- In a three-phase motor the coils cross outside the core in three tiers, one phase in each. This piece parts the middle tier from the outer one.
- Datum: the core's end face and the axis.
- The bundle of coils runs from 5 to 44 mm outside the core, between radii 48.5 and 74. Its outer edge slopes, so where the two tiers meet, at radius 64.5, the wire ends at about 41 mm.
- Slot liners stand 3 mm out of the core.
- Up to 690 V between the tiers; below 130 °C; varnished and baked in place.
- It is slipped in between coils that are already wound, and must bend to their curve by hand.
- One at each end of the motor: 10,000 a year.

The tiers meet on a cylinder, so the piece is a strip that closes to a ring of 64.5 mm inside radius. It is cut flat on a steel-rule die, 416 mm long. Once round the ring is about 406 mm; at that length the ends would only butt, and the phases could touch through the seam. The other 10 mm lets the ends lap. The film is 0.5 mm thick there, and the outer tier's wire, still loose, gives way to it.

Polyester film of 0.25 mm holds the voltage and bends to this radius by hand. The varnish then fixes it, so it needs no fastening.

It is 37 mm wide and lies from 7 to 44 mm outside the core. At the far side it stands about 3 mm past the wire, so the two phases can't touch round that edge. At the near side it stays clear of the slot liners, but it leaves the wire bare of film from 5 to 7 mm, and there the two phases can touch. A wider strip can't close this gap: the outer phase's coils leave the slots within radius 61.5 and pass out through it to their tier. Instead, the winding's designer is asked to have the outer phase's coils wrapped, before the middle phase is wound, in half-lapped polyester film tape wherever they lie within 12 mm of the core. The tape then reaches 5 mm past this strip's near edge.

The part in FreeCAD (millimetres):

```python
"""Outer phase paper, closed to its ring with its ends lapped.

z = 0 is the ring's edge nearest the core, 7 mm outside the core's end face.
"""

import FreeCAD as App
import Part
from FreeCAD import Vector

LINER_T = 0.25
PAPER_RADII = (56, 64.5)
PAPER_W = 37
STRIP_L, LAP = 416, 10  # length cut flat, and how much of it laps


def ring(inner, outer, z0, z1, angle=360):
    base = Vector(0, 0, z0)
    return Part.makeCylinder(outer, z1 - z0, base, Vector(0, 0, 1), angle).cut(
        Part.makeCylinder(inner, z1 - z0, base)
    )


r = PAPER_RADII[1]
over = r + LINER_T  # one end of the strip lies on the other
lap = ring(over, over + LINER_T, 0, PAPER_W, 360 * LAP / (STRIP_L - LAP))

result = ring(r, over, 0, PAPER_W).fuse(lap)
Part.show(result)
```
